One bracket a year is needed to hold a robot's signal lamp on top of its front rail.

The rail is 25.4 mm square aluminium tube with a 1.6 mm wall, and can be reached only from outside. Datum: the front top edge of the rail, opposite the lamp's centre. The lamp is a 55 g cylinder, 78 mm long, lying level and pointing rearward. Its flat base is 34 mm across and has two M3 threads side by side, 18 mm apart. The lamp's axis is to be 30 mm above the rail.

Apart from screw heads, nothing may stand forward of the rail's front face, which is the limit of the robot's frame. Expect a knock of 100 N on the lamp, forward or backward, at the height of its axis.

An upright face for the lamp and a flat foot for the rail make an angle, so I saw 38 mm off a 6061-T6 angle with 3.2 mm walls. It needs no folding and no tooling.

The foot is 25.4 mm, the full width of the rail, and the back is 50.8 mm high, which covers the lamp's 34 mm base. The back is flush with the rail's front and the lamp sits behind it, over the foot.

A 100 N knock bends the back at the foot with 100 × 26.8 mm = 2.7 N·m, or 41 MPa. The tube cannot be reached from inside, so the foot has two 4.1 mm holes for blind rivets, 22 mm apart. They lie midway across the foot and hold equally well against a knock from either side, at about 120 N each. Two 3.4 mm holes in the back take the lamp's screws.

The part in CadQuery (millimetres):

```python
"""Lamp bracket."""

import cadquery as cq

TUBE = 25.4
CLEAR = {3: 3.4, 4: 4.5, 5: 5.5, 6: 6.6}
RIVET_HOLE = 4.1
ANGLE_WALL = 3.2
LAMP_UP = 30
LAMP_SCREWS = (-9, 9)


def angle(length, foot, back, foot_holes, back_holes):
    """A length of angle along X, with its foot along +Y and its back along +Z."""
    part = (
        cq.Workplane("YZ")
        .polyline([
            (0, 0),
            (foot, 0),
            (foot, ANGLE_WALL),
            (ANGLE_WALL, ANGLE_WALL),
            (ANGLE_WALL, back),
            (0, back),
        ])
        .close()
        .extrude(length / 2, both=True)
    )
    # holes: (along, from the corner, diameter)
    for x, y, d in foot_holes:
        part = part.cut(cq.Workplane("XY").center(x, y).circle(d / 2).extrude(ANGLE_WALL))
    for x, z, d in back_holes:
        part = part.cut(cq.Workplane("XZ").center(x, z).circle(d / 2).extrude(-ANGLE_WALL))
    return part


def make_lamp_bracket():
    return angle(
        length=38,
        foot=25.4,
        back=50.8,
        foot_holes=[(x, TUBE / 2, RIVET_HOLE) for x in (-11, 11)],
        back_holes=[(x, LAMP_UP, CLEAR[3]) for x in LAMP_SCREWS],
    )


result = make_lamp_bracket()
```
